Rain must stay out between the hull frame of an outdoor robot and its two screwed lids, which meet at x = 74 beside an open well (x -3 to 127, y ±118); 100 seals are needed a year, for -30 to 50 °C. From a datum midway between the axles, the frame's top offers side rails from y = ±127 to ±158 (behind x = -203.5 only from ±152), end rails outward of x = -234 and 267 up to the lids' ends at -248.3 and 281.3, 8 mm bulkheads round the well, and 8 mm ribs at y = ±73 from x = 135 to 226. M3 screws pass at (-198, -90, 20, 128; ±140), (165, 214; ±131), (62; ±122), (-7, 131, 168, 219; ±73) and (-241, 274; ±45, ±110), each in a spacer 4.5 mm across and 1 mm high that stops the lid.

The seal has to close every edge of the frame, including the joint between the lids. I make it in one piece, so no butt joint lies under that seam. It is soft closed-cell EPDM foam, since open cells would let rain soak through below the joint. It is laser-cut from sheet, which needs no cutting die for 100 a year.

The foam is 1.5 mm thick. The spacers stop the lid at 1 mm, so it is squeezed by a third at the screws, however hard they are turned. Between them the lid bows up and squeezes it less, as does the front lid's end at the joint, 54 mm from its last screw; there the foam below is unbroken, so rain in the joint finds no way down. Behind x = -203.5 only the outer 6 mm of each side strip is squeezed, which still closes the edge. The 30 holes are 4 mm wide and grip the 4.5 mm spacers, which therefore stay put when a lid comes off.

Two bays are cut out over the electronics and the flipper drive, with 4 mm corner radii against tearing. Over the ribs I leave fingers 10 mm wide, 1 mm more than the metal on each side. The narrowest strips are the 8 mm ones on the bulkheads, with 2 mm of foam beside each hole. They need care in handling until the gasket is glued to the frame.

CAD program (CadQuery, mm):

```python
"""Deck gasket."""

import math
import cadquery as cq

SIDES = (-1, 1)  # x points forward, y to the left
HULL_Y = 158
NOSE_X, TAIL_X, BEVEL = 294, -261, 11
SHEET = 2
SIDE_T = 6
BULKHEAD_T = 8
GASKET_T = 1.5
GASKET_SPACER, GASKET_GRIP = (3.2, 4.5), 0.5  # a stop round each screw sets the squeeze; the deck gasket sticks to the frame and grips its stops
SEAM = 0.3  # room for sealant, which closes the fixed seams of the hull but is not drawn
INNER_Y = HULL_Y - SIDE_T
DECK_BACK = BEVEL + SHEET / math.sqrt(2) + SEAM  # lids and floor end at the covers
DECK_X = (TAIL_X + DECK_BACK, NOSE_X - DECK_BACK)
WELL_X, WELL_Y = (-3, 127), 118
WELL_MID = sum(WELL_X) / 2
WELL_WALL_Y = WELL_Y + BULKHEAD_T / 2
BULKHEAD_X = (WELL_X[0] - BULKHEAD_T / 2, WELL_X[1] + BULKHEAD_T / 2)
RAIL_W = 27
RAIL_FLOOR_SCREW, RAIL_FLOOR_Y = 20, (-110, -45, 45, 110)
ANGLE_W = 25
LID_EDGE_SCREWS = ((-198, 140), (-90, 140), (20, 140), (128, 140), (165, 131), (214, 131))
RIB_Y, RIB_T, RIB_SCREW_X = 73, 8, (168, 219)
RIB_END = 220
RIB_NOSE = (6, 33)
RIB_X = WELL_X[1] + BULKHEAD_T
LID_SCREWS = [(x, s * y) for s in SIDES for x, y in (*LID_EDGE_SCREWS, (WELL_MID, WELL_WALL_Y), *((x, RIB_Y) for x in BULKHEAD_X + RIB_SCREW_X))]
LID_END_SCREWS = [(x, y) for x in (TAIL_X + RAIL_FLOOR_SCREW, NOSE_X - RAIL_FLOOR_SCREW) for y in RAIL_FLOOR_Y]  # flush and painted like the lids


def plate(rear, front, half_width):
    """Plate of gasket thickness between two stations."""
    return (
        cq.Workplane("XY")
        .center((rear + front) / 2, 0)
        .rect(front - rear, 2 * half_width)
        .extrude(GASKET_T)
    )


def deck(rear, front, hole_d):
    """The deck between two stations, with the well and the screw holes."""
    sheet = plate(rear, front, HULL_Y).edges("|Z").fillet(1)
    well = plate(*WELL_X, WELL_Y).edges("|Z").fillet(1)
    holes = (
        cq.Workplane("XY")
        .pushPoints(LID_SCREWS + LID_END_SCREWS)
        .circle(hole_d / 2)
        .extrude(GASKET_T)
    )
    return sheet.cut(well).cut(holes)


opening, finger = INNER_Y - ANGLE_W, RIB_END + RIB_NOSE[0] - RIB_X
fingers = (
    cq.Workplane("XY")
    .pushPoints([(RIB_X, s * RIB_Y) for s in SIDES])
    .rect(finger, RIB_T + 2, centered=(False, True))
    .extrude(GASKET_T)
)
rear_bay = plate(TAIL_X + RAIL_W, WELL_X[0] - BULKHEAD_T, opening).edges("|Z").fillet(4)
front_bay = plate(RIB_X, NOSE_X - RAIL_W, opening).cut(fingers).edges("|Z").fillet(4)

gasket = deck(*DECK_X, GASKET_SPACER[1] - GASKET_GRIP).cut(rear_bay).cut(front_bay)

result = gasket
```
